The food bay of a serving robot is a loop, open at both sides. Design the lining of its upper half: front wall, ceiling and rear wall. Sizes in mm, from the robot's middle and the floor.

- At 944 high it meets the lower liner, whose visible faces stand 210 ahead and behind and whose walls are 3 thick. Four tongues rise from that edge, 1.4 thick, 4 high and 70 wide, centred 48 to each side. They stand at the back of the wall, 0.1 in from its hidden face.
- A steel bridge above, underside at 1,174, has screw holes at (±42, ±88).
- At both flanks, about 107 out, it must cover the outer shells' raw edges. The shells' outer faces there stand about 237 ahead and behind at the seam, and 1,191 high over the middle.
- A sensor window, 127.2 x 8.8 at its face and about 0.2 larger each way at its back, sits in the rear wall at 960, square to the wall's face, and is bonded from behind.
- Two screws behind the front wall, at ±68 and 1,041 high, must stay reachable.
- The ceiling must be at least 1,150 high in the middle.
- Steam, splashes and daily wiping.

Guests look straight into this surface and staff wipe it daily, so I want one piece without joints from seam to seam. It is moulded in ABS, 3 mm thick, with a slide for the sensor opening.

The section is a shallow channel. The middle 168 mm is flat, then the face falls away by 6 mm to a crease, and a flange runs back over the shells' edges. The creases and flanges also stiffen a thin arch. The ceiling reaches about 1,169 mm, just under the bridge.

Four bosses on its back meet the bridge, so it hangs by hidden screws. Along the seam, rebates with 0.15 mm of play take the tongues. These stand behind this liner's edge, so they stop its walls from being pushed back, but not from leaning into the bay. An ABS moulding 420 mm across can stray by about 1 mm, so 0.5 mm a wall, and the play takes another 0.15 mm. The mould must therefore leave each wall spread by about 1.5 mm at the seam: squeezed in by hand to pass over its tongues, it then presses on them, and both liners stay flush.

The two screws in front are reached through 11 mm holes, which plugs close afterwards. The sensor opening is 128.4 x 9.4 mm, which gives the window 0.5 mm of play at each end. The slide cuts it level, but the window leans with the wall by 3°, so its back sits 0.16 mm higher than its face. That leaves only 0.07 mm above it, and 0.3 mm below. It must therefore be bonded with a 0.2 mm shim under its lower edge, which leaves nearly 0.2 mm above as well. The sprue sits on top of the crown and is drilled off there, where nobody sees the dimple.

The model, in CadQuery:

```python
"""Upper liner."""

import math
import cadquery as cq

WALL = 3  # of both liners
SEAM = 0.6  # gap between neighbouring covers
DRAFT = 1
ROOT_R = WALL / 2
FIT = 0.2  # what an opening adds all round to its pane's nominal size
LAP, LAP_T, LAP_PLAY = 4, 1.4, 0.15  # lip by which one cover sits in the rebate of the next
LOOP_ROWS = [(496, 166, 166), (512, 173, 187), (545, 205, 209), (595, 285, 228), (670, 330, 242), (780, 340, 247), (900, 340, 250), (985, 335, 251),
             (1065, 320, 237), (1128, 300, 219), (1168, 220, 176), (1191, 115, 108), (1199, 45, 45), (1200, 20, 20)]
LINER_SEAM_Z = 944
UPPER_LINER_ROWS = [(210, LINER_SEAM_Z + SEAM, 107, 106, 0), (207, 1005, 107.5, 106.5, 6), (198, 1065, 108, 107, 16), (178, 1120, 108, 107.5, 37),
                    (132, 1153, 108, 108, 68), (68, 1166, 108, 108, 83), (0, 1170, 108, 108, 90)]
LINER_FLAT, LINER_FLARE = 84, 6  # half width of the flat, and how far the face falls away to the crease
TONGUE_X, TONGUE_W = 48, 70
STRIP_W, STRIP_H, STRIP_Z = 128, 9, 960  # tray sensor window in the rear wall
FACE_Z = 1061
FACE_SCREW_XS, FACE_SCREW_Z = (-68, 68), FACE_Z - 20
PLUG_HOLE = 11
BRIDGE_Z = 1174
LINER_BOSSES = [(x, y) for x in (-42, 42) for y in (-88, 88)]
PILOT = {2.2: 1.75, 2.9: 2.3, 3.5: 2.8, 4.2: 3.35}  # for screws that form their thread


def blend(rows, t):
    """The row at t (0 to 1) on a cubic B-spline that runs from the first control row to the last."""
    beyond = lambda end, next_to_it: [2 * a - b for a, b in zip(end, next_to_it)]
    padded, s = [beyond(rows[0], rows[1]), *rows, beyond(rows[-1], rows[-2])], t * (len(rows) - 1)
    k = min(int(s), len(rows) - 2)
    u = s - k
    weights = ((1 - u) ** 3, 3 * u**3 - 6 * u**2 + 4, -3 * u**3 + 3 * u**2 + 3 * u + 1, u**3)
    return [sum(w * v for w, v in zip(weights, column)) / 6 for column in zip(*padded[k : k + 4])]


def steps(first, last, count):
    return [first + (last - first) * k / count for k in range(count + 1)]


def loop_row(t, inset=0):
    """Height, half width and half length of the loop's body, so far inside its skin."""
    (z, a, b), low, high = (blend(LOOP_ROWS, min(max(t + d, 0), 1)) for d in (0, -0.002, 0.002))
    dz, da, db = (q - p for p, q in zip(low, high))
    run = math.hypot(dz, db)
    return z + inset * db / run, a - inset * dz / run, b - inset * dz / run


LOOP_SKIN = [loop_row(t) for t in steps(0, 1, 520)]


def within_loop(point):
    k = sum(row[0] <= point.z for row in LOOP_SKIN)
    if not 0 < k < len(LOOP_SKIN):
        return False
    low, high = LOOP_SKIN[k - 1 : k + 1]
    _, a, b = (p + (q - p) * (point.z - low[0]) / (high[0] - low[0]) for p, q in zip(low, high))
    return math.hypot(point.x / a, point.y / b) < 1


def liner_station(rows, t):
    """A liner's section: its plane (x across, y from the visible face into the wall), the crease and the rim."""
    y, z, crease, rim, slope = blend([*rows, *((-y, z, c, r, 2 * rows[-1][4] - s) for y, z, c, r, s in rows[-2::-1])], t)
    origin = cq.Vector(0, y, z)
    out = cq.Vector(0, math.cos(math.radians(slope)), math.sin(math.radians(slope)))
    near, far = 0, 80
    while far - near > 0.001:
        middle = (near + far) / 2
        near, far = (middle, far) if within_loop(origin + out * middle + cq.Vector(rim, 0, 0)) else (near, middle)
    return cq.Plane(origin, (1, 0, 0), cq.Vector(1, 0, 0).cross(out)), cq.Vector(crease, LINER_FLARE), cq.Vector(rim, near)


def turned(v, angle):
    """A vector of the section, turned by this angle in radians."""
    c, s = math.cos(angle), math.sin(angle)
    return cq.Vector(v.x * c - v.y * s, v.x * s + v.y * c)


def liner_section(rows, t):
    """A shallow channel whose two flanges cover the edges of the outer shells."""
    plane, crease, rim = liner_station(rows, t)
    chord = rim - crease
    way = turned(chord.normalized(), -math.asin(WALL / chord.Length))
    behind = turned(way, math.pi / 2)
    knee = cq.Vector((LINER_FLAT + crease.x) / 2, 0)
    under = turned((crease - knee).normalized(), math.pi / 2)
    corner, back = crease + (behind + under) * (WALL / (1 + behind.dot(under))), cq.Vector(0, WALL)
    right = [(p.x, p.y) for p in (knee, crease, rim - behind * WALL, rim, corner, knee + back)]
    left = [(-x, y) for x, y in right]
    return (
        cq.Workplane(plane)
        .moveTo(-LINER_FLAT, 0)
        .lineTo(LINER_FLAT, 0)
        .bezier(right[:2], includeCurrent=True)
        .lineTo(*right[2])
        .lineTo(*right[3])
        .lineTo(*right[4])
        .bezier([right[5], (LINER_FLAT, WALL)], includeCurrent=True)
        .lineTo(-LINER_FLAT, WALL)
        .bezier([left[5], left[4]], includeCurrent=True)
        .lineTo(*left[3])
        .lineTo(*left[2])
        .lineTo(*left[1])
        .bezier([left[0], (-LINER_FLAT, 0)], includeCurrent=True)
        .close()
        .val()
    )


def liner_body(rows):
    sections = [liner_section(rows, t) for t in steps(0, 1, 6 * (len(rows) - 1))]
    body = cq.Workplane(obj=cq.Solid.makeLoft(sections))
    plane, crease, _ = liner_station(rows, 0.5)
    backs = [plane.toWorldCoords((side * (crease.x - WALL), crease.y + WALL)) for side in (-1, 1)]
    corners = [cq.Vertex.makeVertex(*back.toTuple()) for back in backs]
    edges = body.edges().vals()
    return body.newObject([min(edges, key=lambda e: e.distance(corner)) for corner in corners]).fillet(ROOT_R)


def strip_seat(z):
    """The plane on the rear liner's visible face at this height; it looks into the wall."""
    t = min(steps(0, 0.8, 1600), key=lambda t: abs(blend(UPPER_LINER_ROWS, t)[1] - z))
    here, ahead = (cq.Vector(0, *blend(UPPER_LINER_ROWS, t + d)[:2]) for d in (0, 0.001))
    return cq.Plane(here, (1, 0, 0), (ahead - here).normalized().cross(cq.Vector(1, 0, 0)))


def peg(d, length, taper=0.6):
    """A drafted round that grows from d at z = 0."""
    return cq.Workplane(obj=cq.Solid.makeCone(d / 2, d / 2 + length * math.tan(math.radians(taper)), length))


def boss(screw, length):
    """A screw boss that starts at z = 0 and runs down, cored all the way."""
    return peg(2 * screw, length).cut(peg(PILOT[screw], length, -0.55)).rotate((0, 0, 0), (1, 0, 0), 180)


def strip_opening():
    return (
        cq.Workplane(cq.Plane(strip_seat(STRIP_Z).origin, (1, 0, 0), (0, 1, 0)))
        .rect(STRIP_W + 2 * FIT, STRIP_H + 2 * FIT)
        .extrude(5, both=True)
        .edges("|Y")
        .fillet(2 + FIT)
    )


def liner_rebates():
    """The rebates in the upper liner for the tongues on the lower liner's edge."""
    front = UPPER_LINER_ROWS[0][0] + WALL - LAP_T - 0.1 - LAP_PLAY
    return (
        cq.Workplane("XY", origin=(0, 0, LINER_SEAM_Z))
        .pushPoints([(x, side * (front + WALL / 2)) for x in (-TONGUE_X, TONGUE_X) for side in (-1, 1)])
        .rect(TONGUE_W + 2 * LAP_PLAY, WALL)
        .extrude(LAP + SEAM, taper=DRAFT)
    )


def upper_liner_moulding():
    liner = liner_body(UPPER_LINER_ROWS).cut(liner_rebates()).cut(strip_opening())
    for x, y in LINER_BOSSES:
        liner = liner.union(boss(3.5, 11.8).translate((x, y, BRIDGE_Z)))
    return liner


def face_holes():
    """The plug holes, square to the front liner's visible face."""
    seat, room = strip_seat(FACE_SCREW_Z), 20
    origin, into = (cq.Vector(v.x, -v.y, v.z) for v in (seat.origin, seat.zDir))
    return (
        cq.Workplane(cq.Plane(origin - into * room, (1, 0, 0), into))
        .pushPoints([(x, 0) for x in FACE_SCREW_XS])
        .circle(PLUG_HOLE / 2)
        .extrude(room + 2 * WALL)
    )


LINER_CROWN_Z, SPRUE_DIMPLE = liner_station(UPPER_LINER_ROWS, 0.5)[0].origin.z + WALL, 5.5

liner = upper_liner_moulding().cut(face_holes())

# where the sprue is drilled off
dimple = cq.Solid.makeCone(0, SPRUE_DIMPLE, 0.6 * SPRUE_DIMPLE, cq.Vector(0, 0, LINER_CROWN_Z - 0.3 * SPRUE_DIMPLE))
liner = liner.cut(cq.Workplane(obj=dimple))

result = liner
```
